- Holds the cathode wire and its plug in a buffer tank; lifts out for replacement. Must be black.
- Datum: well floor, tank centre line, end wall's inner face behind.
- Side walls stand 132 mm either side. The far one has a pocket 3 mm deep and 7 mm wide, against the end wall, full width to 15 mm up.
- An M4 thumb screw enters the end wall 98 mm to the near side, 65 mm up.
- The wire, 0.25 mm platinum, runs level 6 mm up, from 124 mm on one side to 124 mm on the other. It then climbs to the plug in a 1.4 mm sleeve.
- A cemented plug block, 12 mm wide and 14 mm high, is centred 122 mm to the near side. Its top is at 68 mm and its back 4.5 mm from the end wall. Buffer must not creep to the terminal on its top.
- Lid at 73 mm; buffer to 61 mm, 60 °C. The tank spills at 65 mm, through notches in its side walls.
- The plug is pushed down with 14 N.
- 400 a year.

Black acrylic, 6 mm thick and routed, marks the pole and takes cement. The shape is an L: a bar 15 mm high for the wire, a 29 mm stem, and a head 46 mm wide for block and screw. The stem stands on the floor below the block and takes the push.

The part is 263 mm long and ends at the pocket's bottom, which places the plug. That leaves 4 mm at the near wall. Pushed there, the bar drops past the far wall with 1 mm to spare, then slides home.

The block's rebate is cut to 4.5 mm from the back face. The wire's groove, 1.5 mm wide and deep, climbs at 14° and passes the block 3 mm away, so it wicks nothing to the terminal.

Six pairs of 1 mm holes stitch the wire down, with 43 mm spans between. Countersinks behind keep the stitches off the end wall.

The part in CadQuery (millimetres):

```python
"""Black carrier, lying on its back: x runs from the tank's centre line, with the near side negative, y up from the well floor, z out from the end wall."""

from math import radians, tan
import cadquery as cq

SHEET = 6
INNER_W = 264
NOTCH_H = 65
RECESS = 3  # depth of the side walls' grooves and pockets
BAR_H, STEM_W, HEAD_W, HEAD_LOW, CARRIER_H, CARRIER_R, HEEL_R = 15, 29, 46, 41, 72, 6, 4
BAR_SHIFT = 4  # the bar drops in, then slides to the bottom of its pocket, which sets the plug under its jack
CLAMP_Y, CLAMP_HOLE = (98, 95), 4.4
CLAMP_H = 65
BLOCK_W = 12
BLOCK_T = 14
BLOCK_SINK = 1.5
CORNER_D = 3
CORNER_IN = 1
BLOCK_TOP = NOTCH_H + 3  # the tank spills before the terminal gets wet
JACK_Y = 122
WIRE_H, WIRE_END = 6, 124
GROOVE, GROOVE_R, CLIMB_ANGLE = 1.5, 3, 14  # the groove climbs clear of the block, so that it wicks nothing to the terminal
STITCH_Y, STITCH_L, LACE_D, LACE_SINK_D = range(-115, WIRE_END, 47), 4, 1, 6  # short spans keep the wire in its groove
INNER_Y = INNER_W / 2
CARRIER_Y = INNER_Y - BAR_SHIFT
LACE_Y = [y + side * STITCH_L / 2 for y in STITCH_Y for side in (-1, 1)]


def climb(height):
    """Where the wire's groove crosses that height on the stem."""
    return (height - WIRE_H) * tan(radians(CLIMB_ANGLE)) - WIRE_END, height


def groove_path():
    """The wire's way down the stem and along the bar."""
    points = [climb(CARRIER_H + GROOVE), climb(WIRE_H), (WIRE_END, WIRE_H)]
    return cq.Wire.makePolygon([cq.Vector(*p) for p in points]).fillet(GROOVE_R)


clamp_y = CLAMP_Y[0]
back, tip = -CARRIER_Y, INNER_Y + RECESS

part = (
    cq.Workplane("XY")
    .polyline([(back, 0), (tip, 0), (tip, BAR_H), (back + STEM_W, BAR_H), (back + STEM_W, HEAD_LOW),
               (back + HEAD_W, HEAD_LOW), (back + HEAD_W, CARRIER_H), (back, CARRIER_H)])
    .close()
    .extrude(SHEET)
    .edges("|Z")
    .filter(lambda e: abs(e.Center().x - (back + STEM_W)) < 0.1)
    .fillet(CARRIER_R)
)
heel = cq.Workplane("XY").moveTo(back, 0).circle(HEEL_R).extrude(SHEET)
clamp_hole = cq.Workplane("XY").moveTo(-clamp_y, CLAMP_H).circle(CLAMP_HOLE / 2).extrude(SHEET)

groove = (
    cq.Workplane("XY")
    .newObject([groove_path()])
    .toPending()
    .offset2D(GROOVE / 2)
    .extrude(GROOVE)
    .translate((0, 0, SHEET - GROOVE))
)

block_x, block_y = BLOCK_W / 2 - JACK_Y, BLOCK_TOP - BLOCK_T
block = (
    cq.Workplane("XY", origin=(0, 0, SHEET))
    .moveTo(block_x - BLOCK_W, block_y)
    .rect(BLOCK_W, CARRIER_H, centered=False)
    .extrude(-BLOCK_SINK)
)
corner = (
    cq.Workplane("XY", origin=(0, 0, SHEET))
    .moveTo(block_x - CORNER_IN, block_y + CORNER_IN)
    .circle(CORNER_D / 2)
    .extrude(-BLOCK_SINK)
)

result = (
    part.cut(heel)
    .cut(clamp_hole)
    .cut(groove)
    .cut(block)
    .cut(corner)
    .copyWorkplane(cq.Workplane("YX"))
    .pushPoints([(WIRE_H, y) for y in LACE_Y])
    .cskHole(LACE_D, LACE_SINK_D, 90)
)
```
